Between two cable trays in the bed of a cage welding machine runs a light cross bar, 40 mm wide. This part holds up one end of it. Taking the tray's underside as zero, the bar's underside lies at 100 mm. The tray's inner wall is upright and rises from zero to 60 mm, or to 120 mm in some places. The bar ends in line with that wall, so the part stands against the wall under the bar's last 40 mm. If a folded cage support is let down onto the bar during service, one end takes up to 1 kN. The hall is dry and dusty, and we need 320 a year.

The load is small, so what matters is having good faces to weld. I take square tube in S235, 40 × 40 × 3 mm, sawn square to 100 mm. Its flat side lies against the tray wall for at least 60 mm, which gives two upright weld seams. A round tube would touch along a line only.

The 40 mm width matches the bar above, so their sides are flush. The bar rests mainly on the two walls that cross it, about 180 mm² of steel, where 1 kN makes under 6 MPa. The 3 mm wall is there for easy welding and for knocks, not for strength. The tube needs no holes, and a stop on the saw sets the only length that counts.

CAD program (CadQuery, mm):

```python
"""Bar post. x runs upward from the tray's underside; the tube's axis is at y = z = 0."""

import cadquery as cq

BAR = 40
BAR_WALL = 3
BAR_POST = 100

w = BAR
h = BAR
wall = BAR_WALL
length = BAR_POST

outer = cq.Workplane("YZ").rect(w, h).extrude(length).edges("|X").fillet(1.5 * wall)
inner = (
    cq.Workplane("YZ")
    .rect(w - 2 * wall, h - 2 * wall)
    .extrude(length)
    .edges("|X")
    .fillet(0.5 * wall)
)

result = outer.cut(inner)
```
